A 7.5 kg control stand hangs on a machine's sloping ledge by two catches under its nose. Users lift it off by hand several times a day. Design the catch.

Datum: the ledge's outer face, which the nose rests on; y runs backwards, and 0 is the catch's front face. The ledge is 4 mm thick. Its slot is 52 mm wide and runs from y -0.2 to 27.8. Below it is a closed pocket, 52 mm wide, to y 37 and 18 mm deep. The stand leaves forwards and upwards, along a line 35 degrees off the ledge's normal. A pull straight off the ledge must not free it.

The catch is held by two 4.2 × 13 tapping screws through the stand's 4 mm wall, at x ±10, y 15. Jolts load each catch with about 110 N. It slides on plastic parts and is wiped with disinfectant. 300 a year.

It has to slide daily without grease or scratching, and hold tapping screws. Acetal does both. At 300 a year a mould isn't worthwhile, so the profile is milled from a block and the pilot holes are drilled in a jig.

The hook is a slanted block, 22 mm long at its root and 16 mm deep, leaning back 35 degrees. That is the direction in which the stand leaves, so the hook slides out along its own length. Through the 4 mm ledge it needs 24.8 mm of slot, and there are about 28.

Its rounded tip reaches y 31.8, 4 mm beyond the end of the slot. That stops a straight pull only if the stand can't move forwards, and the catches can't keep it from doing so: they then slide out along their own slant. The way out rises at 45 degrees, so before friction 7.5 × 9.81 × cos 45° / cos 35° = 64 N is enough, less than the stand weighs. No other shape of catch cures this: whatever leaves freely along that line can be drawn out along it. So the designers of the stand's shell and the machine's top cover are asked for a hand-released toggle latch between them at each side of the nose, pulling square onto the ledge and rated for at least 220 N. That is twice a catch's jolt, as an off-centre pull loads one side more. Shut, the two hold 2 × 220 = 440 N straight off the ledge, six times the stand's weight. Left open, they leave only the 64 N. The model below doesn't have these latches yet: as drawn, the catch fails to hold against a straight pull, and it shouldn't be made until they are settled. The tip stays 2 mm off the pocket's floor.

The width is 44 mm, with 4 mm of play each side for aim. Lower edges are rounded to find the slot. The pilots are 3.2 mm and 11 mm deep; the screws enter 9 mm.

The part in OpenSCAD (millimetres):

```openscad
// Hook.

$fn = 96;

HOOK_W = 44;
HOOK_L = 22;
HOOK_H = 16;
HOOK_LEAN = 35;
HOOK_PILOT = 11;
HOOK_PILOT_D = 3.2;
HOOK_PILOTS = [[10, 15, 0], [-10, 15, 0]];
TIP_R = 1.5;
HEEL_R = 3;

// Holes from just above each place, down its z axis.
module holes(where, diameter, depth = 12) {
    for (place = where)
        translate(place - [0, 0, depth])
            cylinder(d = diameter, h = depth + 1);
}

module hook_line() {
    shift = HOOK_H * tan(HOOK_LEAN);
    hull() {
        polygon([[0, 0], [HOOK_L, 0], [shift / 2, -HOOK_H / 2]]);
        translate([HOOK_L + shift - TIP_R / tan((90 - HOOK_LEAN) / 2), TIP_R - HOOK_H])
            circle(TIP_R);
        translate([shift + HEEL_R / tan((90 + HOOK_LEAN) / 2), HEEL_R - HOOK_H])
            circle(HEEL_R);
    }
}

difference() {
    rotate([90, 0, 90])
        linear_extrude(HOOK_W, center = true)
            hook_line();
    holes(HOOK_PILOTS, HOOK_PILOT_D, HOOK_PILOT);
}
```
